This link of a robot arm joins a cast elbow bend to the first wrist joint and lets a 4 mm bundle of wires through; it bears up to 54 N m. From the bend's end face, the bend has a socket 50 mm wide and 3 mm deep, its floor open to 28 mm, with six M4 threads on a 37 mm circle and a 4 mm pin standing 4 mm up on that circle, midway between two threads; a rubber trim ring needs 2 mm in front of the face. The wrist's 56 mm socket has its shoulder at 133.35 mm, with six radial M3 screws 3.5 mm before it, in line with the M4 threads, and a sealing ring 63.6 mm across that needs a flat face 7 mm before the shoulder. No fastener may show; 4,000 a year.

The link is straight and round, so it is turned and bored from thick 6061 tube and anodised. At 54/45 mm, bending gives 54,000 × 27/216,000 = 7 MPa, so stiffness and room for threads set the wall.

Nothing may show at the bend, so the screws sit inside. The tube ends in an inner flange 9 mm thick, and a long key reaches the M4 heads through the 45 mm bore. Tipping about the flange's edge loads the farthest screw with about 490 N, well within an M4's clamping force.

A 49.96 mm plug centres the flange, so the pin only has to set the angle. It stands in a radial slot 4.03 mm wide with 1 mm of travel, and the parts go together even if the pin's radius scatters.

At the wrist the tube flares to 63.6 mm to give the sealing ring its face, and a 55.96 mm spigot takes the radial screws.

CAD program (build123d, mm):

```python
"""Forearm tube."""

from dataclasses import dataclass
from math import cos, hypot, radians, sin, tan
from build123d import *

FOREARM = 213.2
ELBOW_OFFSET = 93
SLIP = 0.04
CLOSE = 0.03
LEAD_IN, EDGE_BREAK = 0.4, 0.3
METRIC = {2: (0.4, 2.4, 3.8, 1.5), 2.5: (0.45, 2.9, 4.5, 2), 3: (0.5, 3.4, 5.5, 2.5), 4: (0.7, 4.5, 7, 3), 6: (1, 6.6, 10, 5)}
CIRCLIPS = {20: (19, 1.2, 2.6, 4, 2), 25: (23.9, 1.2, 3, 4.4, 2), 32: (30.3, 1.5, 3.6, 5.2, 2.5)}
FLAT_RING = 1.2
WEAR_LIP = 0.8
SEAM_GAP = 0.4
FLANGE_WEB = 2
PRELOAD_GAP = 1.5
SEAL_GAP = 0.5
SEAL_FLOOR = 1
NOSE_RELIEF = 1
HEAD_W = 8
HEAD_GAP = 0.4
PLATE_Z = 15
PLATE_T = 2
BOARD_RISE = 8
BOARD_T = 1.6
BOARD_Z = PLATE_Z + PLATE_T + BOARD_RISE


@dataclass(unsafe_hash=True)
class Joint:
    """One size of joint. Its axis is z, with the output below and the cap above; the port's axis is +x."""

    name: str
    r: float  # barrel
    port_r: float
    port: float  # axis to the port's shoulder
    blend: float
    nose: float  # port's axis to the flat ring of the output
    ring: float  # width of a flat ring
    rim: float  # the cap's slanted seat, at the axis
    slant: float
    top: float  # the cap's top, at the axis
    top_slant: float
    crown: float
    blister: bool
    spigot: float
    seam_m: float
    seam_l: float
    screws: int  # in a seam, and in the circular spline
    gear: int  # frame size of the strain wave gear
    gear_d: float
    gear_pcd: float
    gear_m: float
    gear_l: float
    gear_screws: int  # each goes into a rib
    spline_d: float
    spline_w: float
    spline_m: float
    spline_l: float
    rollers_d: float
    rollers_w: float
    rollers_foot: float  # from the circular spline to the outer ring
    brim: float
    shaft_d: float
    shaft_bore: float
    bearing: int
    bearing_d: float
    bearing_w: float
    seal_d: float
    seal_w: float
    preload: tuple  # of the shaft's bearings: the wave spring's width, thickness, nested turns and newtons
    stator_d: float
    stator_bore: float
    stack: float
    stack_lift: float  # over the rear seal's floor; the winding hangs round the bearing's boss
    overhang: float
    slots: int
    rotor_bore: float
    star_bore: float
    clutch_t: float
    clutch_force: float  # of the wave washer on the brake star
    encoder_d: float
    heads_at: float
    post_r: float
    cap_post: float
    heat_bridge: bool = False

    def __post_init__(self):
        self.collar_r, self.collar = self.port_r - FLAT_RING, self.ring - SEAM_GAP
        self.throat = self.spigot / 2 - 1.2
        self.end, self.face = WEAR_LIP - self.nose, -self.nose - self.ring
        self.flange_h = FLANGE_WEB + self.seal_w + PRELOAD_GAP + self.bearing_w
        self.gear_h = self.spline_w + self.rollers_w + self.brim
        self.gear_z = self.face + self.flange_h
        self.seat = self.gear_z + self.gear_h
        self.nose_d, self.pilot_z = self.gear_d + NOSE_RELIEF, self.gear_z + self.spline_w + self.rollers_foot + 0.5
        self.seal_z = self.seat + self.bearing_w + SEAL_GAP
        self.seal_top = self.seal_z + self.seal_w
        self.stack_z = self.seal_top + SEAL_FLOOR + self.stack_lift
        self.deck = self.stack_z + self.stack
        self.pitch_d = round(self.gear * 2.54, 1)
        self.spline_pcd = self.spline_d - 2 * self.spline_m
        self.spline_sunk = self.flange_h + self.spline_w + 2 * self.spline_m - 1 - self.spline_l
        self.race_z = self.spline_w + (self.rollers_foot + self.rollers_w) / 2
        self.generator_bore, self.hub_bore = self.shaft_d + 2.5, self.shaft_d - 0.5
        self.pin_r, self.board_r = self.stator_d / 2 + 4, self.r - 3.7
        self.groove, self.clip_t = CIRCLIPS[self.star_bore][:2]
        self.encoder_bore = self.star_bore - 1
        self.head_r = self.encoder_d / 2 + HEAD_GAP + HEAD_W / 2
        self.boss_z = self.deck + BOARD_Z + BOARD_T + self.cap_post


MEDIUM = Joint(
    "Medium", r=38, port_r=37, port=45, blend=6, nose=43.5, ring=7, rim=23, slant=20, top=60, top_slant=0, crown=10, blister=True,
    spigot=66, seam_m=3, seam_l=8, screws=12, gear=17, gear_d=70, gear_pcd=65, gear_m=2.5, gear_l=16, gear_screws=12,
    spline_d=58, spline_w=6.5, spline_m=3, spline_l=20, rollers_d=55, rollers_w=16, rollers_foot=9, brim=2,
    shaft_d=17, shaft_bore=12.5, bearing=6803, bearing_d=26, bearing_w=5, seal_d=23, seal_w=3, preload=(1.6, 0.35, 3, 100),
    stator_d=50, stator_bore=35, stack=14, stack_lift=1, overhang=4, slots=18, rotor_bore=26,
    star_bore=25, clutch_t=0.45, clutch_force=100, encoder_d=33, heads_at=240, post_r=30.5, cap_post=12)
SMALL = Joint(
    "Small", r=32.5, port_r=31.8, port=37.35, blend=4.5, nose=41, ring=7, rim=23.5, slant=20, top=51, top_slant=0, crown=10, blister=True,
    spigot=56, seam_m=3, seam_l=8, screws=6, gear=11, gear_d=58, gear_pcd=52, gear_m=2.5, gear_l=16, gear_screws=6,
    spline_d=40, spline_w=5, spline_m=2.5, spline_l=16, rollers_d=45, rollers_w=11, rollers_foot=1, brim=2,
    shaft_d=15, shaft_bore=12, bearing=6802, bearing_d=24, bearing_w=5, seal_d=21, seal_w=3, preload=(1.6, 0.3, 2, 50),
    stator_d=40, stator_bore=25.5, stack=12, stack_lift=2, overhang=4, slots=12, rotor_bore=17,
    star_bore=20, clutch_t=0.3, clutch_force=50, encoder_d=26, heads_at=240, post_r=25, cap_post=12)
FLARE_LAND = 2.5
BEND_R = ELBOW_OFFSET + MEDIUM.face
TRIM_W = 2
SOCKET_D = 50
SOCKET_L = 3
TUBE_FLANGE = 9
FLANGE_BORE = 28
FLANGE_PCD = 37
FLANGE_SCREWS = 6
FOREARM_PIN = 4
FOREARM_PIN_SEAT = 5.5
FOREARM_PIN_AT = 90
FOREARM_D, FOREARM_FLARE = 54, 5
FOREARM_BORE = 45
FOREARM_L = FOREARM - BEND_R - SMALL.port
DOWEL_TRAVEL = 1


def slope(angle):
    return tan(radians(angle))


def polar(r, angle):
    return r * cos(radians(angle)), r * sin(radians(angle))


def frame(origin, x, z):
    return Location(Plane(origin, x_dir=x, z_dir=z))


def spaced(count, start=0):
    return [start + 360 * k / count for k in range(count)]


def circle(r, angles, z=0, down=False):
    """Places on a bolt circle; their z looks up, or down."""
    return [Pos(*polar(r, a), z) * Rot(180 * down, 0, 0) for a in angles]


def chamfered(points):
    """The corners of an outline; a point's third figure breaks that corner by so much."""
    corners = []
    for before, point, after in zip(points[-1:] + points[:-1], points, points[1:] + points[:1]):
        for x, y, *_ in (before, after) if len(point) > 2 else ():
            share = point[2] / hypot(x - point[0], y - point[1])
            corners.append((point[0] + share * (x - point[0]), point[1] + share * (y - point[1])))
        if len(point) == 2:
            corners.append(point)
    return corners


def section(points):
    """A half section of (radius, z) points, to revolve about z."""
    with BuildSketch(Plane.XZ) as sketch:
        Polygon(*chamfered(points), align=None)
    return sketch.sketch


@dataclass
class Holes:
    """Like holes, each going in along -z of its place. Depths are those of the full diameter."""

    places: list
    d: float
    depth: float
    tap: float = 0
    pitch: float = 0
    tap_depth: float = 0
    sink: float = 0
    reamed: bool = False

    def cut(self):
        r, mouth = self.d / 2, max(self.d, self.tap) / 2
        wall = [(self.sink / 2 + 0.3, 1), (self.sink / 2 + 0.3, 0.3), (mouth, mouth - self.sink / 2)] if self.sink else [(mouth, 1)]
        thread = [(mouth, -self.tap_depth), (r, -self.tap_depth)] if self.tap else []
        with BuildPart(mode=Mode.PRIVATE) as tool:
            revolve(section([(0, 1), *wall, *thread, (r, -self.depth), (0, -self.depth - r * slope(31))]), Axis.Z)
        add([place * tool.part for place in self.places], mode=Mode.SUBTRACT)


def tapped(places, m, depth, pitch=None):
    pitch = pitch or METRIC[m][0]
    return Holes(places, round(m - pitch, 2), depth + 3 * pitch, m, pitch, depth)


def clearance(places, m, depth, sink=0):
    return Holes(places, METRIC[m][1], depth, sink=sink)


def drill(patterns):
    for holes in patterns:
        holes.cut()


def clocking_slot(pin, r, angle):
    """Beside a pilot that centres, a pin stands in a radial slot, so both go in however their distance scatters"""
    with BuildSketch() as slot:
        with PolarLocations(r, 1, angle):
            SlotCenterToCenter(DOWEL_TRAVEL, pin + CLOSE)
    return slot.sketch


def seam_places(j, r, seam=Location()):
    return [seam * Rot(0, 0, a) * Pos(r, 0, j.ring / 2) * Rot(0, 90, 0) for a in spaced(j.screws, 180 / j.screws)]


def spigot_holes(j, seam=Location()):
    return tapped(seam_places(j, j.spigot / 2, seam), j.seam_m, j.seam_l - 1)


def flange_screw_places(z, down=False):
    return circle(FLANGE_PCD / 2, spaced(FLANGE_SCREWS), z, down)


def forearm_outline():
    """From the bend's end face. Its inner flange is centred in the bend's socket, clocked by a pin and screwed down through the tube"""
    bore, plug, r, spigot = FOREARM_BORE / 2, (SOCKET_D - SLIP) / 2, FOREARM_D / 2, (SMALL.spigot - SLIP) / 2
    neck, floor = FOREARM_L - SMALL.ring - FLARE_LAND, TUBE_FLANGE - SOCKET_L
    return [(FLANGE_BORE / 2, -SOCKET_L, 0.5), (plug, -SOCKET_L, LEAD_IN), (plug, TRIM_W), (r, TRIM_W, EDGE_BREAK), (r, neck - FOREARM_FLARE, 1.5), (SMALL.port_r, neck),
            (SMALL.port_r, neck + FLARE_LAND, EDGE_BREAK), (spigot, neck + FLARE_LAND), (spigot, FOREARM_L, LEAD_IN), (bore, FOREARM_L, 0.5),
            (bore, floor), (FLANGE_BORE / 2, floor)]


FOREARM_HOLES = [spigot_holes(SMALL, frame((0, 0, FOREARM_L), (0, 1, 0), (0, 0, -1))), clearance(flange_screw_places(-SOCKET_L, down=True), 4, TUBE_FLANGE + 1)]


def forearm_slot():
    return clocking_slot(FOREARM_PIN, FLANGE_PCD / 2, FOREARM_PIN_AT)


with BuildPart() as tube:
    revolve(section(forearm_outline()), Axis.Z)
    extrude(Pos(0, 0, -SOCKET_L) * forearm_slot(), FOREARM_PIN_SEAT, mode=Mode.SUBTRACT)
    drill(FOREARM_HOLES)

result = tube.part
```
